We need a bearing to steady the lifting screw where it leaves a small jack. The screw is steel, Tr 18x4, with its crests at 17.9 mm. It slides up and down 74 mm without turning, at about 6 mm/s, and is greased by hand. The machine's own guides take the side loads, so yours only sees what misalignment leaves over.

Your part sits in a 22 mm bore in a steel cover. Measured down from the underside of a lip with a 19 mm hole, the bore is 13 mm deep, and the end of a turning hub lies 14 mm down. The part goes in from below and must stay put when the screw drags on it. Quantity: 1,500 a year.

A threaded screw rubs on narrow crests, often with little grease, so I use tin bronze CuSn12. The bush is turned from tube, with bore and outside cut in one chucking.

It is 13 mm long. That fills the seat, leaves 1 mm to the turning hub and spans about three pitches of the 4 mm thread. The outside is 22.04 mm, for a 0.04 mm press fit. The bore is made 18 mm and closes by about 0.03 mm when pressed in, which leaves 0.07 mm of running play on the screw.

The lip stops the bush from being dragged upward, and the hub keeps it from dropping out. Chamfers of 0.5 mm on every edge start the press fit and lead the screw in, so the bush can go in either way round.

The part in build123d (millimetres):

```python
"""Guide bush."""

from build123d import *

EDGE = 0.5  # usual chamfer
BUSH_OD, BUSH_L, BUSH_TIGHT = 22, 13, 0.04
TR_D = 18
UP = (Align.CENTER, Align.CENTER, Align.MIN)

with BuildPart() as bush:
    Cylinder((BUSH_OD + BUSH_TIGHT) / 2, BUSH_L, align=UP)
    Hole(TR_D / 2)
    chamfer(bush.edges().filter_by(GeomType.CIRCLE), EDGE)

result = bush.part
```
